Closing the rear of a wide wooden drawer, this piece also takes the pull when the drawer is jerked against its open stop. Heights are from the drawer's lower edge. The sides are 119 mm high and 866 apart, with upright housings 18.2 wide and 6 deep that begin 10 mm up. A 6 mm bottom passes underneath, its top face at 16 mm, with holes for 3 × 25 mm screws 200 mm either side of the middle and 9 mm in from its rear edge, which is flush with this piece's rear face. On the rear face, at mid-length and 90 mm up, a stop bar 84 mm long and 10 thick turns on a 4 × 25 mm screw. Upright, it catches a rail whose underside is at 120 mm. A 200 N pull there puts about 370 N on that screw. Sixty are needed a year, for a dry room.

The stop decides this piece. A 200 N pull at mid-length over an 866 mm span gives 43 N·m, and across a section 99 high and 18 thick, less the screw's pilot, that is about 8 MPa. Beech carries this easily and holds a screw well, so it is a plain beech board, sawn and bored.

The 18 mm thickness fits the housings and gives the stop's screw its full 15 mm of thread. Its 2.8 mm pilot goes right through.

The board is 878 mm long, which fills both housings to the floor. It starts at 16 mm, so the bottom can slide in beneath it and be screwed up into its edge through two 2.1 mm pilots, 20 deep. It ends at 115 mm, 4 below the sides.

The model, in CadQuery:

```python
"""Drawer back."""

import cadquery as cq

FRIEZE_H = 138
PILOT = {1.2: 1, 2.5: 1.8, 3: 2.1, 4: 2.8, 4.2: 3}  # pilot drills for brads and wood screws
RAIL_T = 18
OPENING = 449
DRAWER_W = 2 * OPENING - 2
DRAWER_H = FRIEZE_H - RAIL_T - 1
DRAWER_SIDE_T = 15
DRAWER_BACK_T = 18
TURN_Y = 90
BOTTOM_T, BOTTOM_Y, BOTTOM_IN, BOTTOM_SCREW = 6, 10, 6, 200
BOTH = (1, -1)

half = DRAWER_W / 2 - DRAWER_SIDE_T + BOTTOM_IN
y0 = BOTTOM_Y + BOTTOM_T

bottom_pilots = (
    cq.Workplane("XZ", origin=(0, y0, 0))
    .pushPoints([(s * BOTTOM_SCREW, DRAWER_BACK_T / 2) for s in BOTH])
    .circle(PILOT[3] / 2)
    .extrude(-20)
)
turn_pilot = cq.Workplane("XY").center(0, TURN_Y).circle(PILOT[4] / 2).extrude(DRAWER_BACK_T)

result = (
    cq.Workplane("XY", origin=(0, y0, 0))
    .box(2 * half, DRAWER_H - 4 - y0, DRAWER_BACK_T, centered=(True, False, False))
    .cut(bottom_pilots)
    .cut(turn_pilot)
)
```
